Above an ozone exposure chamber, one of these brackets holds a 170 g radial blower upright on an aluminium deck and another holds a round pressure switch of 130 g, so 240 are needed a year. From the deck and the mounting face, the blower's axis lies level at 64.5 mm, its motor, 34 mm across, reaches 22 mm behind the face, and three M3 threads lie on a 52 mm circle, the first turned 20 degrees from the top toward the blower's spout; the switch has the same three threads. Two M4 nuts in the deck lie 18 mm behind the face and 26 mm to either side of the axis, the cover is 118 mm above the deck, and pushing on a hose may load the axis with 20 N.

The units weigh little, so the hose sets the load: 20 N x 64.5 mm on a section 70 mm wide and 1.5 mm thick gives 49 MPa at the fold. Stainless 304 bears that without ribs, and it needs no coat.

The shape is a plain angle with one bend. The upright is 100 mm high and ends above the top M3 screw. The foot runs 28 mm back under the motor, so it takes no room in front, and its two screws sit beside the motor where a key reaches them from above.

A 36 mm hole lets the motor through with 1 mm all round. The three 3.4 mm holes are turned by 20 degrees with the blower, which aims its spout downward. The switch needs no motor hole, but one cut pattern for both saves a second part.

CAD program (build123d, mm):

```python
"""Blower bracket. A second one carries the pressure switch."""

from build123d import *

X, Y, Z = Vector(1, 0, 0), Vector(0, 1, 0), Vector(0, 0, 1)
T = 1.5  # sheet of this bracket
THIN = 1.2  # sheet of the chamber's roof
BEND = 1.5  # inside radius of folds
PIERCE = 2 * T + 0.5  # reach of a hole to either side of its seat
CLEAR = {3: 3.4, 4: 4.5, 5: 5.5, 8: 8.5}  # clearance holes, by thread
MID = 245  # height of the middle of door and chamber
HOUSING_Z = 470.5  # lower edge of the top housing
SPACER_H = 20
DECK_Z = HOUSING_Z - SPACER_H  # top face of the equipment deck
CHAMBER_H = 330
CEILING = MID + CHAMBER_H / 2
PLENUM_X = -275
PLENUM_Y = 60
PLENUM_H = 40
LID_T = 6
LID_Z = CEILING + THIN + PLENUM_H + LID_T
PORT_R = 68
GLAND_ANGLE = 300
CAN_Z = 515
CAN_PITCH = 75
CANS_X = [290 - k * CAN_PITCH for k in range(5)]  # particle filter, catalyst, carbon, dust filter, dryer
BLOWER_Y = -35
BLOWER_T = 26
BLOWER_MOTOR = 34
BLOWER_PCD = 52
BLOWER_TILT = 20  # degrees that its spout points down
BRACKET_W, BRACKET_H, BRACKET_FOOT = 70, 100, 28
SUCTION_Y = -74
SUCTION_BASE = 22


def seat(point, out, along=None):
    """A place on a face, with z pointing out of the work."""
    return Location(Plane(point, along or (Y if abs(out.X) > 0.5 else X), out))


def ring(home, radius, count, start=0):
    return [home * Rot(0, 0, start + 360 * k / count) * Pos(radius, 0) for k in range(count)]


def behind(places, depth):
    """The same places on the far side of the work, facing the other way."""
    return [at * Location((0, 0, -depth), (180, 0, 0)) for at in places]


def within(home, *lists):
    """Places as the piece that stands at home has them."""
    return [home.inverse() * at for places in lists for at in places]


LID_AT = Pos(PLENUM_X, PLENUM_Y, LID_Z)
PORTS = {name: LID_AT * Rot(0, 0, angle) * Pos(PORT_R, 0) for name, angle in (("relief", 135), ("pressure", 180), ("switch", 210), ("gland", GLAND_ANGLE))}
SPOUT = Y.rotate(Axis.X, -BLOWER_TILT)
BLOWER_AT = seat((CANS_X[2] - BLOWER_T / 2, BLOWER_Y, CAN_Z), X, SPOUT)
SUCTION_AT = seat((PORTS["switch"].position.X - SUCTION_BASE / 2, SUCTION_Y, CAN_Z), X)
BRACKETS = [Pos(at.position.X, at.position.Y, DECK_Z) * Rot(0, 0, 90) for at in (BLOWER_AT, SUCTION_AT)]
BRACKET_SCREWS = [[at * Pos(s * 26, 18, T) for s in (-1, 1)] for at in BRACKETS]
BLOWER_SCREWS = behind(ring(BLOWER_AT, BLOWER_PCD / 2, 3, 90), T)


def folded(corners, t=T, r=BEND):
    """Section of a folded sheet. The corners lie on one face, with the metal to their left."""
    points = [Vector(*p) for p in corners]
    lefts = [Z.cross(b - a).normalized() for a, b in zip(points, points[1:])]
    pairs = list(zip(lefts[:1] + lefts, lefts + lefts[-1:]))
    others = [p + (a + b) * t / (1 + a.dot(b)) for p, (a, b) in zip(points, pairs)]
    with BuildSketch() as section:
        Polygon(*[(p.X, p.Y) for p in points + others[::-1]], align=None)
        for near, far, (a, b) in list(zip(points, others, pairs))[1:-1]:
            inner, outer = (far, near) if a.cross(b).Z > 0 else (near, far)
            fillet(section.vertices().sort_by_distance(inner)[0], r)
            fillet(section.vertices().sort_by_distance(outer)[0], r + t)
    return section.sketch


with BuildPart() as bracket:
    with BuildSketch(Plane.YZ):
        add(folded([(0, BRACKET_H), (0, 0), (BRACKET_FOOT, 0)]))
    extrude(amount=BRACKET_W / 2, both=True)
    for places, d in (([BLOWER_AT], BLOWER_MOTOR + 2), (BLOWER_SCREWS, CLEAR[3]), (BRACKET_SCREWS[0], CLEAR[4])):
        with Locations(*within(BRACKETS[0], places)):
            Hole(d / 2, PIERCE)

result = bracket.part
```
